The hollow column under a survey drone needs a closed lower end that carries a 3 kg camera head; a hundred are built a year. The column is laminate tube, 84 mm outside and 80 mm in the bore, cut square at its end, and the head bolts on from below with four M4 screws on a 60 mm circle, pulling with 55 N at full thrust and about 100 N in a hard landing. A leg collar with an 84.2 mm bore is slid on and off over this end by hand, and rain that gets into the column has to run out.

A round part with a spigot suits the lathe, so the cap is turned from 6061 and its mount holes are drilled in a jig.

The spigot is 79.7 mm across and 10 mm long, which leaves 0.15 mm all round for adhesive. Bonding avoids screw heads on the outside, where the collar has to pass. The joint has about 2,500 mm², so even 100 N loads it with only 0.04 MPa. Inside, the spigot is bored to 77 mm to save weight.

The end disc is 2 mm thick and 84 mm across, flush with the column, and its lower edge has a 0.8 mm chamfer to lead the collar on. Two millimetres is too thin for good M4 threads, so four 5.4 mm holes take clinch nuts pressed in from above. The head's weight then pulls their shoulders onto the disc. A drain hole in the centre would lie inside the head's bolt circle, so a head with a flat top, bolted straight against the disc, would shut it and the rain would stay in. Four 8 mm notches in the disc's rim, midway between the mount holes, drain the column instead. Each reaches 3.5 mm inward from the spigot's bore and runs out under the column's end, so above a flat head it still has a mouth 2 mm high and 5.5 mm wide at the side. An end mill cuts them from below, 2 mm deep, with the cap in the drilling jig. They take about an eighth of the ring where disc and spigot meet, which matters little at 100 N. The column's cut end lies bare in them, so it is sealed there with the adhesive and the notches are wiped clear.

The model, in CadQuery:

```python
"""Foot cap."""

from math import cos, radians, sin
import cadquery as cq

STATIONS = (45, 135, 225, 315)  # the mount holes' angles, anticlockwise from +x
LEAD_IN = 0.4
COLUMN_D = 84
COLUMN_WALL = 2
COLUMN_BORE = COLUMN_D - 2 * COLUMN_WALL
PLUG_D = COLUMN_BORE - 0.3
DRAIN_D, DRAIN_R = 8, 39  # notches in the disc's rim, for rain that gets into the column
CAP_L, CAP_WALL, CAP_BORE, CAP_EDGE = 10, 2, 77, 0.8
MOUNT_PCD, CLINCH_HOLE = 60, 5.4  # four M4 in the foot, to which a camera or sensor head is bolted


def polar(radius, angle):
    return radius * cos(radians(angle)), radius * sin(radians(angle))


MOUNT_HOLES = [polar(MOUNT_PCD / 2, a) for a in STATIONS]

plug = cq.Workplane("XY").circle(PLUG_D / 2).extrude(CAP_L).faces(">Z").edges().chamfer(LEAD_IN)
disc = (
    cq.Workplane("XY")
    .circle(COLUMN_D / 2)
    .extrude(-CAP_WALL)
    .faces("<Z")
    .edges()
    .chamfer(CAP_EDGE)  # leads the leg collar on
)
bore = cq.Workplane("XY").circle(CAP_BORE / 2).extrude(CAP_L)
drains = (  # open at the side, where a flat head can't shut them
    cq.Workplane("XY").polarArray(DRAIN_R, 0, 360, 4).circle(DRAIN_D / 2).extrude(-CAP_WALL)
)
mounts = cq.Workplane("XY").pushPoints(MOUNT_HOLES).circle(CLINCH_HOLE / 2).extrude(-CAP_WALL)

cap = plug.union(disc).cut(bore).cut(drains).cut(mounts)

result = cap
```
